A light cord has to hang in a slack loop beside the tow mount; only its far end, made fast to the mount's top plate, touches it. Design the small arm that holds it; two a year.

The arm sits on the flat top of a wooden yoke. Its datum is the midpoint between two 3 × 25 mm wood screws, 32 mm apart fore and aft. The yoke ends 9 mm outboard of that point and reaches 28 mm ahead of it. A 45 mm mast rises 29 mm inboard.

The cord is 2.5 mm thick and hangs from a crimped sleeve 7 mm across. It should drop ahead of the yoke and outboard of it, at least 40 mm clear of the mast. It pulls with less than 5 N. Expect spray.

The cord has to clear the yoke on two sides, so the arm runs forward over the screws, then bends and goes out to an eye 50 mm ahead and 59 mm outboard. That leaves 78 mm to the face of the mast.

Solid wood would have short grain on one side of the bend. Plywood has plies both ways, so I rout the arm from 9 mm sheet and varnish it. It is 12 mm wide all along, with a 12 mm radius at the bend.

The eye is 5 mm: the cord passes easily, and the 7 mm sleeve rests on the rim. That leaves 3.5 mm of wood around it, enough for a few newtons. The two screw holes are countersunk, and 16 mm of each screw is left for the yoke.

The model, in OpenSCAD:

```openscad
// Outrigger. Holds a light cord clear of the masts.

$fn = 96;

SIDES = [1, -1];
OUTRIGGER_SCREW_X = 16;
OUTRIGGER_TIP = [50, 59];
OUTRIGGER_WIDTH = 12;
OUTRIGGER_THICK = 9;
OUTRIGGER_EYE = 5;
CLEAR_3 = 3.4;
WOOD_SUNK_D_3 = 6.2;
OUTRIGGER_SCREWS = [for (i = SIDES) [i * OUTRIGGER_SCREW_X, 0]];

eps = 0.01;

// The arm runs along x to the corner, then turns towards the tip.
corner = [OUTRIGGER_SCREW_X + 4, 0];
turn = atan2(OUTRIGGER_TIP.y - corner.y, OUTRIGGER_TIP.x - corner.x);
bend_r = OUTRIGGER_WIDTH;
bend = corner + [-bend_r * tan(turn / 2), bend_r];

function arc(centre, r, from, to) =
    let (n = ceil(abs(to - from) * $fn / 360))
    [for (i = [0:n]) let (a = from + (to - from) * i / n)
        centre + r * [cos(a), sin(a)]];

module arm_outline() {
    half = OUTRIGGER_WIDTH / 2;
    polygon(concat(
        arc(OUTRIGGER_SCREWS[1], half, 90, 270),
        arc(bend, bend_r + half, -90, turn - 90),
        arc(OUTRIGGER_TIP, half, turn - 90, turn + 90),
        arc(bend, bend_r - half, turn - 90, -90)
    ));
}

// Through hole with a 90 degree countersink at the top face.
module screw_hole() {
    r = CLEAR_3 / 2;
    sink_r = WOOD_SUNK_D_3 / 2;
    rotate_extrude()
        polygon([
            [0, -eps],
            [r, -eps],
            [r, OUTRIGGER_THICK - (sink_r - r)],
            [sink_r + eps, OUTRIGGER_THICK + eps],
            [0, OUTRIGGER_THICK + eps]
        ]);
}

difference() {
    linear_extrude(OUTRIGGER_THICK)
        difference() {
            arm_outline();
            translate(OUTRIGGER_TIP)
                circle(d = OUTRIGGER_EYE);
        }
    for (p = OUTRIGGER_SCREWS)
        translate(p)
            screw_hole();
}
```
